Behind two openings in the rear wall of a laboratory coater lie mains wiring, a warm relay and a belt drive. Each opening is 126 mm wide and 106 mm high with 8 mm corners, and needs a cover that keeps fingers out to IEC 61010-1, lets warm air pass, and comes off only with a tool, for greasing and belt tensioning. Measured from the opening's middle, M4 threads in the earthed steel cabinet wait at ±71 mm across and ±45 mm up, and a mains inlet begins 80 mm to one side; the machine stands in a fume hood, is wiped with solvents, and takes 300 covers a year.

A flat plate does all of this, so the cover is laser-cut from 1.5 mm DC01 and powder-coated, with no bend.

At 156 x 122 mm it laps the wall by 15 mm at the sides, where the four screws need room, and by 8 mm above and below. Its edge stays 2 mm clear of the mains inlet.

Air passes through 22 upright slots of 4 x 40 mm, in two rows of eleven. Together they open 22 x 157 = 3,450 mm². A finger can't enter a 4 mm slot, and 6 mm of metal stays between neighbours. The slotted field measures 104 x 90 mm, so it lies wholly inside the opening and the wall covers none of it.

The screw holes are 4.5 mm wide for M4. Powder coat insulates, so with plain screws alone a loose mains wire could make the cover live. Each screw therefore gets a toothed washer, 4.3 mm inside and 8 mm outside, under its head: it bites through the coat and earths the cover through the screw to the cabinet. The four washers are bought parts, so the model below shows the cover alone; they go back under the heads after every service. Washer and cover take 0.5 + 1.5 = 2 mm of the screw, so an M4 x 8 leaves 6 mm for the cabinet's thread.

CAD program (FreeCAD, mm):

```python
"""Service cover."""

import FreeCAD as App
import Part
from FreeCAD import Vector

UP = Vector(0, 0, 1)
CLEAR = {3: 3.4, 4: 4.5, 5: 5.5, 6: 6.6}
DECK_T = 1.5
HATCH_COVER = (156, 122, 4)
HATCH_SCREWS = [(x, y) for x in (-71, 71) for y in (-45, 45)]  # a toothed washer under each head earths the cover through its coat
VENT, VENT_PITCH, VENT_COUNT = (40, 4), (10, 50), (11, 2)


def vent_slot(x, y):
    """A slot through the cover, centred on x, y and long in y."""
    length, width = VENT
    r = width / 2
    s = length / 2 - r
    outline = Part.Wire([
        Part.LineSegment(Vector(x + r, y - s, 0), Vector(x + r, y + s, 0)).toShape(),
        Part.Arc(Vector(x + r, y + s, 0), Vector(x, y + s + r, 0), Vector(x - r, y + s, 0)).toShape(),
        Part.LineSegment(Vector(x - r, y + s, 0), Vector(x - r, y - s, 0)).toShape(),
        Part.Arc(Vector(x - r, y - s, 0), Vector(x, y - s - r, 0), Vector(x + r, y - s, 0)).toShape(),
    ])
    return Part.Face(outline).extrude(UP * DECK_T)


width, height, corner_r = HATCH_COVER
cover = Part.makeBox(width, height, DECK_T, Vector(-width / 2, -height / 2, 0))
corners = [e for e in cover.Edges if e.BoundBox.ZLength > DECK_T / 2]
cover = cover.makeFillet(corner_r, corners)

vents = [
    vent_slot((i - (VENT_COUNT[0] - 1) / 2) * VENT_PITCH[0],
              (j - (VENT_COUNT[1] - 1) / 2) * VENT_PITCH[1])
    for i in range(VENT_COUNT[0])
    for j in range(VENT_COUNT[1])
]
holes = [Part.makeCylinder(CLEAR[4] / 2, DECK_T, Vector(x, y, 0)) for x, y in HATCH_SCREWS]

result = cover.cut(vents + holes)
Part.show(result)
```
